- Where a cabinet's side and back walls meet, the joint is an open lap of 1 mm sheet. This part must stiffen that corner against twist when someone pushes the cabinet's top with 250 N.
- Datum: outer rear corner, with x inwards along the back and y forwards along the side.
- Inner faces of the walls: x = 1 and y = 1.
- The lap: two flanges, spot welded together, from x = 24 to 26, reaching forwards to y = 20.
- Shelf upright on the side wall: starts at y = 55.
- Nuts in the back wall: nearest centre at x = 120.
- Height available: 1595 mm, between the floor tray and the rails under the roof.
- Two per cabinet, left and right; 600 a year.

An open corner of thin sheet twists easily, while a closed tube of the same sheet doesn't. The two walls already give two sides of a tube, so this part only has to add the other two.

I fold an angle from 1 mm DC01. One leg runs from the side wall at x = 1 to 42, just in front of the lap's edges. The other turns back to the rear wall. The tube encloses about 820 mm², and 4A²t divided by its 122 mm perimeter gives a torsion constant near 22,000 mm⁴. The loose angle alone has about 20 mm⁴, so the welds along both edges do the work.

The second leg leaves 15 mm beside the lap. The post stays clear of the upright and the nuts. With plain ends and no holes, the same piece turned end for end fits the other corner, and laser and brake suffice.

The part in CadQuery (millimetres):

```python
"""Corner post. It boxes in the joint between back and side.

Drawn for the left corner as seen from the front: the outer rear corner lies on x = y = 0, inwards is -x, and z = 0 is at mid-height.
"""

import cadquery as cq

T = 1
BEND_R = 0.8
HEIGHT = 1831
TOP_H = 22
SHELL_TOP = HEIGHT - TOP_H
LIP = 20
TIER = 545
LEVELS = [SHELL_TOP - k * TIER for k in (3, 2, 1, 0)]  # floor, two cross rails, head
FLOOR_Z = LEVELS[0]
SIDE_RAIL_H = 40
CORNER_W = 42
UPRIGHT_H = SHELL_TOP - SIDE_RAIL_H - FLOOR_Z

post = (
    cq.Workplane("XY")
    .polyline([
        (-T, LIP + T),
        (-CORNER_W, LIP + T),
        (-CORNER_W, T),
        (-CORNER_W + T, T),
        (-CORNER_W + T, LIP),
        (-T, LIP),
    ])
    .close()
    .extrude(UPRIGHT_H / 2, both=True)
)

# inside and outside of the bend
post = (
    post.edges("|Z")
    .edges(cq.selectors.NearestToPointSelector((-CORNER_W + T, LIP, 0)))
    .fillet(BEND_R * T)
)
post = (
    post.edges("|Z")
    .edges(cq.selectors.NearestToPointSelector((-CORNER_W, LIP + T, 0)))
    .fillet((BEND_R + 1) * T)
)

result = post
```
